Cables rise through the middle of a robot's swivel, past gears that run at up to 1,050 rpm in grease. A tube must keep the two apart and steady the large gear. Heights are from the face of the reducer's output, to which the tube is fixed from below.

- Output: bore 84 mm, 20 mm deep; four M6 threads on a 99 mm circle; an O-ring of 86 × 1.5 mm in its face.
- From 20 to 138 mm: a spinning bore of 86 mm, not to be touched.
- From 147 to 157 mm: a thin bearing, 80 × 100 × 10 mm, pressed into the gear from above once the tube and the gear are in place. It carries up to 1.7 kN.
- From 166 to 176 mm: a lip seal for an 80 mm shaft, pushed on from above. It sits in the robot's head, which turns with the tube, so the lip doesn't run on it.
- Inside: a plastic liner of 71.08 mm, whose bead snaps over the top at 182 mm.
- 300 a year.

The liner and the bearing leave a wall of only 4.5 mm, so this is a steel tube, turned from C45, with the land for the bearing and the seal ground. The bore is 71 mm, a light press for the liner.

At the bottom a flange of 114 mm, 8 mm thick, takes the four screws and closes the O-ring's groove. Above it a land of 83.96 mm centres the tube in the output. The body then drops to 83 mm, which leaves 1.5 mm all round inside the spinning bore, and ends in a shoulder under the bearing.

The bearing's outer ring is already a press fit. Its inner ring therefore slides onto 79.97 mm and is set in retaining compound, so its play isn't squeezed out twice. The same land carries the seal. A cone at the top, 5 mm smaller over 7 mm, leads the lip on. If the gear's whole 1.7 kN came onto the tube, it would give by about 0.013 mm at the bearing, 0.009 in bending and 0.004 in shear. That is a hundredth of the gap round it.

The model, in FreeCAD:

```python
"""Cable sleeve, the right way up. The output's lower face, from which the brief's heights run, lies at z = 110."""

import math
import FreeCAD as App
import Part
from FreeCAD import Vector

SLIP = 0.04
BOND = 0.03  # the play of a seat that is filled with retaining compound
CLEAR = {3: 3.4, 4: 4.5, 5: 5.5, 6: 6.6, 8: 9, 10: 11, 12: 13.5, 16: 17.5, 20: 22}


def evenly(count, first=0):
    return [first + 360 * k / count for k in range(count)]


def polar(radius, angle):
    return radius * math.cos(math.radians(angle)), radius * math.sin(math.radians(angle))


def round_body(points):
    """A turned solid from its section's corners (diameter, z)."""
    corners = [Vector(d / 2, 0, z) for d, z in points]
    section = Part.Face(Part.makePolygon(corners + corners[:1]))
    return section.revolve(Vector(0, 0, 0), Vector(0, 0, 1), 360)


REDUCER_BACK = 15  # the case behind the flange
B6816 = (80, 100, 10)
DRUM_Z = 125
CENTRE_GEAR_Z = 245
CENTRE_GEAR_T = 22
SLEEVE_Z, SLEEVE_BORE, SLEEVE_D, SLEEVE_FLANGE = (DRUM_Z - REDUCER_BACK - 8, 292), 71, 82, 114
SLEEVE_TIP = (5, 7)  # a cone of 20 degrees leads the seal's lip on (DIN 3760): what it takes off the diameter, and its length
SLEEVE_BOLTS = [polar(49.5, angle) for angle in evenly(4, 45)]
SLEEVE_BEARING_Z = CENTRE_GEAR_Z + CENTRE_GEAR_T - B6816[2]

low, high = SLEEVE_Z
land = B6816[0] - BOND
seat = SLEEVE_D + 2 - SLIP
lead = 0.8

sleeve = round_body([
    # outside, from the flange up
    (SLEEVE_FLANGE - 2 * lead, low),
    (SLEEVE_FLANGE, low + lead),
    (SLEEVE_FLANGE, low + 8 - lead),
    (SLEEVE_FLANGE - 2 * lead, low + 8),
    (seat, low + 8),
    (seat, low + 24),
    (SLEEVE_D + 1, low + 24),
    (SLEEVE_D + 1, SLEEVE_BEARING_Z),
    (land, SLEEVE_BEARING_Z),
    (land, high - SLEEVE_TIP[1]),
    (land - SLEEVE_TIP[0], high),
    # bore, from the top down
    (SLEEVE_BORE + 2 * lead, high),
    (SLEEVE_BORE, high - lead),
    (SLEEVE_BORE, low + lead),
    (SLEEVE_BORE + 2 * lead, low),
])

holes = [Part.makeCylinder(CLEAR[6] / 2, 8 + 4, Vector(x, y, low - 2)) for x, y in SLEEVE_BOLTS]
sleeve = sleeve.cut(holes)

result = sleeve
Part.show(result)
```
